The arm of a welding positioner reaches out from a bolted flange to a turning table. This piece forms its sides and underside. Sizes are from the flange's face and from the underside of the arm's 12 mm top plate.

- Flange: 440 mm wide, reaching 371 mm down. Its M12 screws are driven from the arm's side, at ±201 mm across (53 and 108 down), ±138 (308 down) and ±97 (349 down).
- Table axis 699 mm out. The gearbox seat, a plate 294 mm wide, fits between the sides from 574 mm out.
- A rounded nose, 310 mm wide and 143 mm deep, continues the sides from 757 mm out.
- A motor 130 mm square hangs on the table axis, down to 383 mm. Its plugs reach back to 561 mm out, and a hand must get at them from below.
- Payload 4,905 N, up to 200 mm beyond the table axis. The whole arm tilts up to 140° either way about a level axis along its length, so this load also acts sideways.
- Cables run inside. 40 a year.

One sheet bent four times gives both sides and the floor without a long weld. I use 8 mm S355, laser cut, with 20 mm inside bend radii.

The sides stand 310 mm apart outside, to meet the nose and take the seat between them. Square lower corners would cover the flange screws at ±138 mm. So the sides turn in at 45°, down to a narrow floor 323 mm below the top plate, and leave about 44 mm from each of those screws to the sheet.

The floor ends 394 mm out, which leaves 167 mm for a hand before the plugs. From there the sloping faces taper away to 634 mm, and the sides alone go on to the nose. Just past that point they are 193 mm deep. With the arm upright, the payload's 1,285 Nm gives 13 MPa there, counting only the two sides. Tilted 90°, the same moment bends the arm sideways, and the sides need the top plate to tie them together. That plate is 330 mm wide, less 205 mm for the gearbox's hole at that point, and would see 8 MPa on its own.

The open stretch is weaker in twist, so the closed trough ends only where a hand needs room to reach the plugs.

Left sharp, the laser-cut edges round that opening would cut the hand. So I have them ground 0.5 mm at 45°, on both faces of the sheet, before the arm is painted. The model notes this but doesn't draw it.

The model, in build123d:

```python
"""Arm trough. Sides and floor of the arm, open toward the motor. x runs outward, with the flange's face at 291; z runs up, with the top plate's underside at 468."""

import math
from build123d import *

COLUMN_DEPTH = 258
ARM_TOP = 480
PAD_T = 14
ROOT_T = 19
ROOT_X = COLUMN_DEPTH + PAD_T
ARM_X = ROOT_X + ROOT_T
ARM_T, ARM_BEND, ARM_HALF, ARM_CREASE, ARM_BOTTOM = 8, 20, 155, 240, 145
DECK_T = 12
DECK_Z = ARM_TOP - DECK_T
FLOOR_END, CREASE_END, SIDE_STEP = 685, 925, (935, 278)
EDGE_BREAK = 0.5  # ground at 45 degrees on the cut edges round the opening, on both faces, before painting; the solid leaves it out
NOSE_START = 1048
NOSE_BOTTOM = 325


def setback(outside_radius, angle=45):
    """From a bend's sharp corner to where the flat begins."""
    return outside_radius * math.tan(math.radians(angle) / 2)


def across(x, y=0, z=0):
    """A plane that faces +x; its sketch reads y, z."""
    return Plane((x, y, z), x_dir=(0, 1, 0), z_dir=(1, 0, 0))


def along(y, x=0, z=0):
    """A plane that faces -y; its sketch reads x, z."""
    return Plane((x, y, z), x_dir=(1, 0, 0), z_dir=(0, -1, 0))


def outline(points):
    """A polygon; a third number at a corner is its radius."""
    corners = [p[:2] for p in points]
    if sum(a[0] * b[1] - a[1] * b[0] for a, b in zip(corners, corners[1:] + corners[:1])) < 0:
        corners.reverse()
    with BuildSketch() as sketch:
        Polygon(*corners, align=None)
        for u, v, radius in (p for p in points if len(p) == 3):
            fillet(sketch.vertices().sort_by_distance((u, v, 0))[0], radius)
    return sketch.sketch


def folded(corners, spans, t, radii, plane=Plane.XY):
    """Sheet bent through the corners of its outer face, which turn left in the plane. spans: from where to where it runs
    along the plane's normal at each corner; None at an end leaves that leg to the caller. radii: inside, one for each bend."""
    points = [Vector(*c) for c in corners]
    ways = [(b - a).normalized() for a, b in zip(points, points[1:])]
    turns = [a.get_angle(b) for a, b in zip(ways, ways[1:])]
    backs = [0, *(setback(r + t, turn) for r, turn in zip(radii, turns)), 0]
    up, solids = Vector(0, 0, 1), []
    for k, way in enumerate(ways):
        start, end, inward = points[k] + way * backs[k], points[k + 1] - way * backs[k + 1], up.cross(way)
        if spans[k] and spans[k + 1]:
            leg = [start + up * spans[k][0], end + up * spans[k + 1][0], end + up * spans[k + 1][1], start + up * spans[k][1]]
            solids.append(Solid.extrude(Face(Wire.make_polygon(leg)), inward * t))
        if k < len(turns):
            low, high = (end + up * h for h in spans[k + 1])
            edge = Face(Wire.make_polygon([low, high, high + inward * t, low + inward * t]))
            solids.append(Solid.revolve(edge, turns[k], Axis(end + inward * (radii[k] + t), up)))
    return [plane * solid for solid in solids]


def trough_section(inset=0):
    """The right half of the arm, from its floor up, as y, z."""
    half, floor = ARM_HALF - inset, ARM_BOTTOM + inset
    corner = ARM_CREASE - ARM_BOTTOM - inset * (2 - math.sqrt(2))
    return [(half - corner, floor), (half, floor + corner), (half, DECK_Z)]


right, flat_z = trough_section(), ARM_CREASE + setback(ARM_BEND + ARM_T)
section = [(-y, z) for y, z in reversed(right)] + right
spans = [None, (ARM_X, CREASE_END), (ARM_X, FLOOR_END), (ARM_X, FLOOR_END), (ARM_X, CREASE_END), None]
side = outline([(ARM_X, flat_z), (CREASE_END, flat_z), (CREASE_END + 3, SIDE_STEP[1] - 3, 12), (NOSE_START, NOSE_BOTTOM), (NOSE_START, DECK_Z), (ARM_X, DECK_Z)])
with BuildPart() as part:
    add(folded(section, spans, ARM_T, [ARM_BEND] * 4, across(0)))
    for y in (ARM_T - ARM_HALF, ARM_HALF):
        extrude(along(y) * side, ARM_T)

result = part.part
```
